Where a servo's lead leaves the case, the cores need a soft surround that keeps dust out. The case's end wall is 1.0 mm thick, with a notch 5.8 mm wide and 1.4 mm high, open at its lower rim. Three cores of 1.35 mm lie side by side in it at 1.4 mm pitch. A cover later closes the rim from below and reaches 1.9 mm out under the cores. It is flat but for a rib under the notch, 0.4 mm high and 4.0 mm wide, which pinches the cores to 1.0 mm against the notch's top. Inside, there is room 7.2 mm wide, to 4.1 mm from the wall's outer face. The lead arrives already soldered to its board, with its plug on, so it can't be threaded through. Lithium grease may reach the spot, at -20 to +60 °C. The line needs 100,000 a year.

Since the lead can't be threaded, the grommet is a saddle: an arch 4.2 mm wide and 1.4 mm high, open below, into which the three cores are laid. The same open shape lets it lift straight off the lower half of its mould. Nitrile rubber stands the grease.

Outside the wall, a block supports the cores for 1.9 mm, the full reach of the cover beneath. It tapers from 6.2 × 2.6 mm to 5.7 × 2.1 mm, and a 0.4 mm cove blends it into the wall.

Two legs, 0.8 mm wide, pass through the notch on either side of the cores. They are 1.6 mm high in a notch of 1.4 mm, so the cover squeezes them and closes the gap. The cover's rib comes up between them, with 0.1 mm to spare a side before they are squeezed. Behind the wall they join a collar 7.0 mm wide and 0.9 mm thick. It overlaps the notch by 0.6 mm a side, so the saddle can't be drawn out with the lead.

CAD program (FreeCAD, mm):

```python
"""Grommet. A saddle that straddles the cores and the end wall. Its origin lies on the lower seam, in the outside of that wall."""

import math

import FreeCAD as App
import Part
from FreeCAD import Vector

wall = 1.0
lip_play = 0.1
lead_in = 0.3
overlap = 0.05  # margin for picking the edges that get the cove
lug_edge_r = 0.2
wire_pitch = 1.4
block_l, block_root_w, block_root_h, block_tip_w, block_tip_h = 1.9, 6.2, 2.6, 5.7, 2.1
block_cove_r = 0.4
notch_w = 5.8
leg_h = 1.6
collar_w, collar_h, collar_t = 7.0, 2.4, 0.9


def wire_way():
    """The grommet's arch over the three cores, open below."""
    r = wire_pitch / 2
    side = 3 * wire_pitch / 2
    mid = side - r + r * math.sqrt(0.5)
    mid_z = r + r * math.sqrt(0.5)

    def point(y, z):
        return Vector(-block_l, y, z)

    profile = Part.Wire([
        Part.LineSegment(point(-side, 0), point(-side, r)).toShape(),
        Part.Arc(point(-side, r), point(-mid, mid_z), point(-side + r, 2 * r)).toShape(),
        Part.LineSegment(point(-side + r, 2 * r), point(side - r, 2 * r)).toShape(),
        Part.Arc(point(side - r, 2 * r), point(mid, mid_z), point(side, r)).toShape(),
        Part.LineSegment(point(side, r), point(side, 0)).toShape(),
        Part.LineSegment(point(side, 0), point(-side, 0)).toShape(),
    ])
    return Part.Face(profile).extrude(Vector(block_l + wall + lip_play + collar_t, 0, 0))


# The wedge tapers along y, so it is turned to taper along x
grommet = Part.makeWedge(
    -block_tip_w / 2, -block_l, 0, 0, -block_root_w / 2,
    block_tip_w / 2, 0, block_tip_h, block_root_h, block_root_w / 2,
)
grommet.rotate(Vector(0, 0, 0), Vector(0, 0, 1), -90)
lug_edges = [e for e in grommet.Edges if e.CenterOfMass.z > 1e-6 and e.CenterOfMass.x < -lead_in]
grommet = grommet.makeFillet(lug_edge_r, lug_edges)

# A cove blends the block into the wall
plate = Part.makeBox(wall, 2 * block_root_w, 2 * block_root_h, Vector(0, -block_root_w, 0))
grommet = grommet.fuse(plate).removeSplitter()
root = [
    e for e in grommet.Edges
    if abs(e.CenterOfMass.x) < overlap
    and overlap < e.CenterOfMass.z < block_root_h + overlap
    and abs(e.CenterOfMass.y) < block_root_w / 2 + overlap
]
grommet = grommet.makeFillet(block_cove_r, root).cut(plate)

# Two legs pass through the wall's notch, beside the cores, to a collar inside the case
leg_w = (notch_w - 3 * wire_pitch) / 2
legs = [
    Part.makeBox(wall + lip_play, leg_w, leg_h, Vector(0, y, 0))
    for y in (-notch_w / 2, notch_w / 2 - leg_w)
]
collar = Part.makeBox(collar_t, collar_w, collar_h, Vector(wall + lip_play, -collar_w / 2, 0))
grommet = grommet.multiFuse(legs + [collar]).removeSplitter()
grommet = grommet.cut(wire_way()).removeSplitter()

result = grommet
Part.show(result)
```
